1,200 a year, four per robot: the fixed half of an arm's end stops. A steel peg on the moving link swings round and hits your part sideways.

Two of them stand in bosses of a ductile iron casting, 80 mm across and 85 mm deep; two stand in aluminium lugs, 92 mm across and 82 mm deep. Zero is the machined face of the boss. The peg passes with its end 12 mm above that face. A polyurethane sleeve, 50 mm outside and 33 mm high, goes round your part to soften the touch; its bore will follow your size.

At the drives' peak torque the push is 82 kN on the iron and 71 kN on the aluminium, centred 22 mm above the face. If anything yields, it must be your part and not the casting. A bent one has to come out on site.

The casting has to outlive the stop, so the part is thick where it is held and thinner where it is hit. It is turned from tempered 42CrMo4 bar.

The neck is 32 mm across and 33 mm high, which leaves the sleeve 9 mm thick. At its root the load gives 82,000 x 22 / 3,190 = 566 MPa, below the steel's yield of about 650.

The shank is 50 mm across and 70 mm deep. The pressure at the socket's mouth is then 23 MPa from the push plus 115 from the tilting, 138 MPa in all on the iron and about 120 on the aluminium. The shank is ground 0.05 mm oversize and pressed in, so it needs no screw.

For removal the top has an M16 thread, 18 mm deep, for a puller. A 10 mm hole runs from the shank's end up to that thread and lets the air out when the stud is pressed in.

The iron boss sets the size of that thread. There the 0.05 mm presses on the shank with about 53 MPa, so at a friction of 0.15 it takes 53 x 11,000 x 0.15 = 87 kN to draw it. An M12 screw of class 10.9 yields at 84 x 940 = 79 kN, which is too little; an M16 one bears 157 x 940 = 148 kN. The tapping hole ends 9 mm above the neck's root, so it doesn't weaken it.

The model, in FreeCAD:

```python
"""Stop stud."""

import FreeCAD as App
import Part
from FreeCAD import Vector

PITCH = {16: 2}  # ISO 261
DRIVE_FIT = 0.05  # interference where the fit alone holds: s6

BUFFER_HEIGHT = 33
STUD_D = 32
STUD_SEAT = 50
STUD_SHANK = 70
STUD_FIT = STUD_SEAT + DRIVE_FIT


def chamfered(solid, z, size):
    """A turned piece with its round edge at that height chamfered."""
    edges = [e for e in solid.Edges if abs(e.CenterOfMass.z - z) < 1e-4]
    return solid.makeChamfer(size, edges)


shank = Part.makeCylinder(STUD_FIT / 2, STUD_SHANK, Vector(0, 0, -STUD_SHANK))
shank = chamfered(shank, -STUD_SHANK, 1.5)
shank = chamfered(shank, 0, 0.5)
stud = Part.makeCylinder(STUD_D / 2, BUFFER_HEIGHT)
stud = chamfered(stud, BUFFER_HEIGHT, 1.5)


def puller_hole(top):
    size, depth = 16, 18  # an M12 screw would yield before the shank leaves the iron boss
    pitch = PITCH[size]
    drilled = depth + 3 * pitch
    down = Vector(0, 0, -1)
    tapped = Part.makeCylinder(size / 2, depth, Vector(0, 0, top), down)
    core = Part.makeCylinder((size - pitch) / 2, drilled, Vector(0, 0, top), down)
    return tapped.fuse(core)


vent = Part.makeCylinder(10 / 2, STUD_SHANK + 12, Vector(0, 0, -STUD_SHANK))
STOP_STUD_HOLES = [puller_hole(BUFFER_HEIGHT), vent]  # the second vents the seat

result = shank.fuse(stud)
for hole in STOP_STUD_HOLES:
    result = result.cut(hole)
result = result.removeSplitter()
Part.show(result)
```
